The sensors on a stacker's forks are fed by one 6 mm lead, which a spring reel below keeps taut as the carriage rises 2,500 mm. On the carriage, something must hold the gland that grips this lead. The lead runs straight up, 38 mm behind the carriage plate's rear face; allow 50 N of pull. The gland has an M16 x 1.5 thread 8 mm long and a body 21 mm across. Its seat belongs about 158 mm above the forks' load face, and from 170 mm up the carriage plate is cut open. One for each truck, 200 a year, for dry indoor use.

A small level tab, welded by its root to the carriage plate, puts the gland right on the lead's line, so the lead isn't bent where it is gripped.

The tab is 8 mm thick. That takes the gland's whole 8 mm thread, so no lock nut is needed. It lies from 150 to 158 mm above the load face, which keeps its root on solid plate, 12 mm below the opening.

At 30 mm wide it leaves 7 mm of steel beside the 16 mm hole and a full seat for the gland. The 50 N at 38 mm gives 1.9 N m, about 6 MPa at the root. The free end is rounded by 10 mm. It is laser-cut from S355, like the carriage, and tapped.

The part in CadQuery (millimetres):

```python
"""Fork lead tab."""

import cadquery as cq

GLAND_THREAD = 16
REEL_AT = (-85, -58)
TAB_W = 30
TAB_T = 8
CARRIAGE_T = 20


def make_fork_lead_tab():
    """Its gland's thread lies at the origin, its root toward +y."""
    return (
        cq.Workplane("XY", origin=(0, -TAB_W / 2, 0))
        .box(TAB_W, TAB_W / 2 - CARRIAGE_T - REEL_AT[1], TAB_T, centered=(True, False, False))
        .edges("|Z and <Y")
        .fillet(10)
        .faces(">Z")
        .workplane(origin=(0, 0, 0))
        .hole(GLAND_THREAD)
    )


result = make_fork_lead_tab()
```
